Design the moving half of a door hinge for a benchtop dry cabinet. Two hinges, 206 mm apart, carry the door. Measure from the axis of the upright pin: "across" is towards the door's free edge, "forward" is towards the user.

- The 5 mm pin is fixed in the other half, whose two eyes have a 4.44 mm outer radius and leave 26.4 mm between them. The hinge is 52 mm tall.
- The door's front face is 12 mm forward. Its edge is 4.74 mm across, bent to a 3 mm outer radius.
- The door has two holes for M4 screws, 21.5 mm across and 25 mm apart, centred on the hinge's height.
- The cabinet's side face, behind the pin, is also 4.74 mm across.
- The door weighs about 2.9 kg, with its centre of mass about 320 mm across. Seal pressure adds up to 40 N forward at each hinge.
- It opens at least 120°.
- Indoors, wiped with diluted isopropanol.
- 800 a year.

Only 4.74 mm lies between the pin's axis and the door's edge, and that sets the sheet. An eye of 2.6 mm radius turns freely on the pin; 2 mm of steel round it makes 4.6 mm, which leaves 0.14 mm.

One piece of 304 sheet is laser cut, curled 290° round the pin and bent once, to lie on the door's face. The bend's 2 mm inside radius is one sheet thickness and clears the door's rounder edge.

The eye is 26 mm tall, with 0.2 mm of play at each end. Above and below it, the sheet's edge stays 5 mm forward of the axis, so the fixed eyes pass with about 1.2 mm to spare.

The door's weight pulls sideways with 28 x 320 / 206 = 44 N. With the seal's 40 N, the bend sees 44 x 13 + 40 x 7.7 = 880 N·mm over 52 x 2² / 6 = 34.7 mm³, or 25 MPa, which is little for 304.

The plate reaches 32 mm across, and its two outer corners are rounded to 3 mm.

The model, in FreeCAD:

```python
"""Door leaf."""

import math

import FreeCAD as App
import Part
from FreeCAD import Vector

M4_CLEAR = 4.5
DOOR_Y = -14
LEAF_T = 2
HINGE_H = 52
KNUCKLE_H = 26
CURL = 290
LEAF_R = 3
LOOSE_EYE = 2.6
HINGE_PITCH = 25
LEAF_EDGE = 5
DOOR_LEAF_L = 32
DOOR_LEAF_HOLE = 21.5
HINGE_Y = -2


def about(size, middle=0):
    return middle - size / 2, middle + size / 2


def make_fold(length, height, t):
    """A bend of inside radius t along x, and the flange that rises from it."""
    x = -length / 2
    s = math.sqrt(0.5)
    outer = Part.Arc(Vector(x, 0, 0), Vector(x, 2 * t * s, 2 * t * (1 - s)), Vector(x, 2 * t, 2 * t))
    inner = Part.Arc(Vector(x, t, 2 * t), Vector(x, t * s, 2 * t - t * s), Vector(x, 0, t))
    flange = Part.makePolygon([
        Vector(x, 2 * t, 2 * t),
        Vector(x, 2 * t, height),
        Vector(x, t, height),
        Vector(x, t, 2 * t),
    ])
    end = Part.LineSegment(Vector(x, 0, t), Vector(x, 0, 0))
    profile = Part.Wire([outer.toShape()] + flange.Edges + [inner.toShape(), end.toShape()])
    return Part.Face(profile).extrude(Vector(length, 0, 0))


def make_knuckle(eye, height):
    low, high = about(height)
    profile = Part.makePolygon([
        Vector(eye, 0, low),
        Vector(eye + LEAF_T, 0, low),
        Vector(eye + LEAF_T, 0, high),
        Vector(eye, 0, high),
        Vector(eye, 0, low),
    ])
    return Part.Face(profile).revolve(Vector(0, 0, 0), Vector(0, 0, 1), CURL)


bend_y = DOOR_Y - HINGE_Y + LEAF_T

# The fold's length runs along z and its flange along +x
place = App.Placement(Vector(LOOSE_EYE, bend_y, 0), App.Rotation(Vector(1, 0, 1), 180))
leaf = make_fold(HINGE_H, DOOR_LEAF_L - LOOSE_EYE, LEAF_T).transformed(place.toMatrix())
corners = [
    e for e in leaf.Edges
    if e.CenterOfMass.x > DOOR_LEAF_L - 0.01 and abs(e.CenterOfMass.z) > HINGE_H / 2 - 0.01
]
leaf = leaf.makeFillet(LEAF_R, corners)

wide = Part.makeBox(LEAF_T, -LEAF_EDGE - bend_y, HINGE_H, Vector(LOOSE_EYE, bend_y, -HINGE_H / 2))
narrow = Part.makeBox(LEAF_T, LEAF_EDGE, KNUCKLE_H, Vector(LOOSE_EYE, -LEAF_EDGE, -KNUCKLE_H / 2))
leaf = leaf.multiFuse([wide, narrow, make_knuckle(LOOSE_EYE, KNUCKLE_H)]).removeSplitter()

for z in about(HINGE_PITCH):
    leaf = leaf.cut(Part.makeCylinder(
        M4_CLEAR / 2, LEAF_T + 2, Vector(DOOR_LEAF_HOLE, DOOR_Y - 1, z), Vector(0, 1, 0)))

result = leaf
Part.show(result)
```
